- Covers a ring of screws where two modules of a robot arm join, and keeps splashes out of the screw holes. The joint's own O-ring lies nearer the seam, so it does not protect them.
- Seat: cylinder 85 mm in diameter. Datum is its open end.
- Screws: eight countersunk M3, centred 4.5 mm from the datum, countersinks 7.3 mm across.
- Room along the seat: 9 mm, up to a shoulder 88 mm across. At the open end another barrel, 88 mm across, follows; where it turns it begins 0.5 mm away, and the band must not rub on it.
- It must come off by hand for service and go back on, over barrels wider than its seat.
- Indoors, dust and splashes; no load.
- 180 a year.

Something that stretches over an 88 mm barrel, grips an 85 mm seat and comes off without tools is a rubber ring. EPDM tube cut into 8 mm lengths gives it with no mould, which suits 180 pieces.

The width is tight on both sides. The countersinks reach from 0.85 to 8.15 mm, and the seat is 9 mm long. An 8 mm band set 0.5 mm from the open end covers them with about 0.35 mm to spare at each edge. It also stays 1 mm from the turning barrel.

The free bore is 83 mm, so the band is stretched by 2 mm, or 2.4%, and presses on the seat all round. It must be placed with care, because a shift of half a millimetre uncovers the edge of a countersink.

At 3 mm thick it stands about 1.4 mm proud of the 88 mm barrels, which gives fingers an edge to pull.

CAD program (CadQuery, mm):

```python
"""Large band, unstretched. Its axis is z and one edge lies at z = 0, not at the seat's open end.

Both edges are alike: either may face the open end, 0.5 mm from it. The z and x named in Size are the joint's, not the band's.
"""

import cadquery as cq


class Size:
    """One size of joint. z runs from the housing's mouth to its cap; the neck points along x."""

    def __init__(self, r):
        self.r = r  # barrel

    neck_r = property(lambda s: s.r - 1.5)


LARGE = Size(r=44)
BAND_W = 8
BAND_T = 3
BAND_STRETCH = 1


def ring(outer, inner, height):
    return cq.Workplane("XY").circle(outer).circle(inner).extrude(height)


s = LARGE

result = ring(s.neck_r + BAND_T - BAND_STRETCH, s.neck_r - BAND_STRETCH, BAND_W)
```
